Two flat aluminium side plates, each 2 mm thick, form the frame of an unmanned helicopter. Away from the bearing blocks they need holding apart at five places, so that makes 100 pieces a year.

The plates' inner faces are 80 mm apart, the same distance that the milled blocks set. At each place both plates have a 4.5 mm hole, in line, and can be reached from outside only. Leads and gears run between the plates, so keep within 12 mm across.

Someone may lift the whole machine by its frame: allow 340 N, squeezing or pulling. Outdoor use, with damp and dust.

This is a plain pillar: 8 mm drawn 6061 bar, faced to 80 mm and tapped M4 at both ends. The length is the only size that must be right. A spacer that differs from the milled blocks would bow the plates when the screws go in.

The threads are 10 mm deep. An M4 x 8 screw passes the 2 mm plate and holds in 6 mm of thread, so it never bottoms.

Round the thread there are still 38 mm² of metal, so 340 N makes 9 MPa. A thinner bar would carry the load too, but 8 mm leaves 2 mm of wall around M4 and a proper face against the plate. Both ends have a 0.5 mm chamfer, and the pillar is anodised against damp. Being the same at both ends, it can't be fitted wrongly.

The part in CadQuery (millimetres):

```python
"""Frame spacer."""

import cadquery as cq

PITCH = {3: 0.5, 4: 0.7, 5: 0.8, 8: 1.25}  # metric coarse threads
LEAD_IN = 0.5


def tapped(body, face, d, depth):
    """Blind threads, drilled three pitches deeper."""
    return (
        body.faces(face)
        .workplane(origin=(0, 0, 0))
        .cboreHole(round(d - PITCH[d], 1), d, depth, depth + 3 * PITCH[d])
    )


FRAME_HALF = 40

PILLAR_D = 8
SPACER_LENGTH = 2 * FRAME_HALF
length = SPACER_LENGTH

part = (
    cq.Workplane("XY")
    .circle(PILLAR_D / 2)
    .extrude(length)
    .faces("<Z or >Z")
    .edges()
    .chamfer(LEAD_IN)
)
part = tapped(part, "<Z", 4, 10)
part = tapped(part, ">Z", 4, 10)

result = part
```
